A side brush under a robot vacuum needs an output gear that also carries the brush. Take z = 0 at the gear case's underside, up positive.

The shaft runs in a sintered bush, 6 mm bore, from z -4.4 to 1.6. Under the bush a felt washer, also 6 mm bore, lies round the shaft down to z -5.4 and keeps dirt out. The gear goes in from above, through the bush. A post in the cover ends at z 5.4 over it. The pinion that drives it has 12 teeth, module 0.5, 20 degrees, shift +0.3, from z 1.9 to 5.5, at 13.5 mm centres.

Below the case the brush's core starts at z -5.4. It has a hexagon socket, 5.1 mm across flats at its mouth and 4.96 mm at its end at z -12, and is held from below by a 2.2 mm thread-forming screw that enters the shaft by 4.5 mm. Owners change the brush, so it has to come off and go on again. The brush turns at 150 rpm, and jams at 0.08 N m. We need 200,000 a year.

Gear, journal and brush seat are one acetal moulding, so nothing can work loose between them. Acetal also runs well in a sintered bush.

The pinion and the 13.5 mm centres call for 42 teeth of module 0.5 with a shift of -0.3. The wheel lies from z 1.9 to 5.1, which leaves 0.3 mm to the bush and 0.3 mm to the post. A jam puts 0.08 / 0.0105 = 7.6 N on the teeth.

The journal is 5.92 mm across and straight down to z -5.2. Below it a hexagon 5 mm across flats, with slight draft, fills the socket to z -12. Its corners are 5.8 mm apart, so it passes through the 6 mm bush on the way in. The hexagon takes the torque and the screw only holds the brush on.

A 1.75 mm hole for the screw goes right through, which also keeps the shaft's wall near 2 mm. The wheel is dished to a 1.6 mm web.

The model, in build123d:

```python
"""Brush gear."""

import math
from functools import cache
from build123d import *

DRAFT = 0.6
PILOT = {1.9: 1.5, 2.2: 1.75, 2.6: 2.05, 2.9: 2.3}  # cored holes for thread-forming screws
SIDE_STAGES = [(0.5, 12, 42)] * 3
SHIFT, BACKLASH = 0.3, 0.12  # in modules
BRUSH_HEX = 5  # across flats
OUTPUT_JOURNAL = 5.92  # runs in a 6 mm bush
SIDES = (-1, 1)


def sin(a):
    return math.sin(math.radians(a))


def cos(a):
    return math.cos(math.radians(a))


def disc(d, *centres, bore=0):
    with BuildSketch(mode=Mode.PRIVATE) as s:
        with Locations(*(centres or [(0, 0)])):
            Circle(d / 2)
            if bore:
                Circle(bore / 2, mode=Mode.SUBTRACT)
    return s.sketch


def poly(*points, r=0):
    turn = sum(a[0] * b[1] - b[0] * a[1] for a, b in zip(points, points[1:] + points[:1]))
    with BuildSketch(mode=Mode.PRIVATE) as s:
        Polygon(*(points if turn > 0 else points[::-1]), align=None)
        if r:
            fillet(s.vertices(), r)
    return s.sketch


def hexagon(flats):
    with BuildSketch(mode=Mode.PRIVATE) as s:
        RegularPolygon(flats / 2, 6, major_radius=False)
    return s.sketch


def prism(outline, z0, z1, taper=DRAFT, on=Plane.XY):
    """The outline at z0, extruded to z1; it narrows on the way by the draft angle."""
    solids = []
    for face in outline.faces():
        solid = Solid.extrude(face.moved(Location((0, 0, z0))), (0, 0, z1 - z0))
        if taper:
            walls = [f for f in solid.faces() if abs(f.normal_at().Z) < 0.1]
            solid = solid.draft(walls, Plane((0, 0, z0), z_dir=(0, 0, z1 - z0)), taper)
        solids.append(solid.moved(on.location))
    return solids[0] if len(solids) == 1 else Compound(solids)


def turned(*profile, start=0, sweep=360):
    """A profile of (radius, z) revolved about z."""
    return Solid.revolve(poly(*profile).face().moved(Plane.XZ.location), sweep, Axis.Z).moved(Rot(0, 0, start))


def pad(outline, z0, z1, taper=DRAFT, on=Plane.XY):
    add(prism(outline, z0, z1, taper, on).solids())


def pocket(outline, z0, z1, taper=DRAFT, on=Plane.XY):
    add(prism(outline, z0, z1, taper, on).solids(), mode=Mode.SUBTRACT)


def plate(outline, z0, z1, on=Plane.XY):
    pad(outline, z0, z1, 0, on)


def pierce(outline, z0, z1, on=Plane.XY):
    pocket(outline, z0, z1, 0, on)


def cut(*solids):
    add([s for shape in solids for s in shape.solids()], mode=Mode.SUBTRACT)


def bores(d, places, z0, z1, lead=0.25, on=Plane.XY):
    """Pin holes from z0 to z1 with a lead-in at z0."""
    way = math.copysign(lead, z1 - z0)
    pin = turned((0, z0), (d / 2 + lead, z0), (d / 2, z0 + way), (d / 2, z1), (0, z1))
    cut(*[pin.moved(on.location * Location(at)) for at in places])


def tip_radius(module, count, shift):
    return module * (count / 2 + 1 + shift)


def teeth(module, count, driven):
    """An involute outline, 20 degrees. A driving gear has a tooth on +x, a driven one a gap on -x."""
    shift = -SHIFT if driven else SHIFT
    pitch = module * count / 2
    base, tip, root = pitch * cos(20), tip_radius(module, count, shift), pitch - module * (1.25 - shift)
    involute = lambda r: math.sqrt((r / base) ** 2 - 1) - math.acos(base / r)
    half = lambda r: math.degrees((math.pi / 2 + 2 * shift * math.tan(math.radians(20)) - BACKLASH / 2) / count + involute(pitch) - involute(max(r, base)))
    foot = max(base, root)
    flank = (foot, (foot + tip) / 2, tip)
    at = lambda r, a: (r * cos(a), r * sin(a), 0)
    edges = []
    for k in range(count):
        a = (k + 0.5) * 360 / count + 180 if driven else k * 360 / count
        for s in SIDES:
            edges.append(Edge.make_three_point_arc(*[at(r, a + s * half(r)) for r in flank]))
            if root < base:
                edges.append(Edge.make_line(at(root, a + s * half(root)), at(base, a + s * half(root))))
        edges.append(Edge.make_line(at(tip, a - half(tip)), at(tip, a + half(tip))))
        edges.append(Edge.make_line(at(root, a + half(root)), at(root, a + 360 / count - half(root))))
    return Face(Wire(edges))


def gear_wheel(stage, z0, z1, hub):
    """The driven wheel of a stage: a toothed rim on a thinner web."""
    module, _, count = stage
    plate(teeth(module, count, True), z0, z1)
    dish = disc(module * (count - 3.1) - 3, bore=hub)
    pierce(dish, z0, (z0 + z1) / 2 - 0.8)
    pierce(dish, (z0 + z1) / 2 + 0.8, z1)


@cache
def make_brush_gear():
    with BuildPart() as gear:
        gear_wheel(SIDE_STAGES[2], 1.9, 5.1, 8)
        plate(disc(OUTPUT_JOURNAL), 1.9, -5.2)
        pad(hexagon(BRUSH_HEX), -5.2, -12)
        bores(PILOT[2.2], [(0, 0)], -12, 6)
    return gear.part


result = make_brush_gear()
```
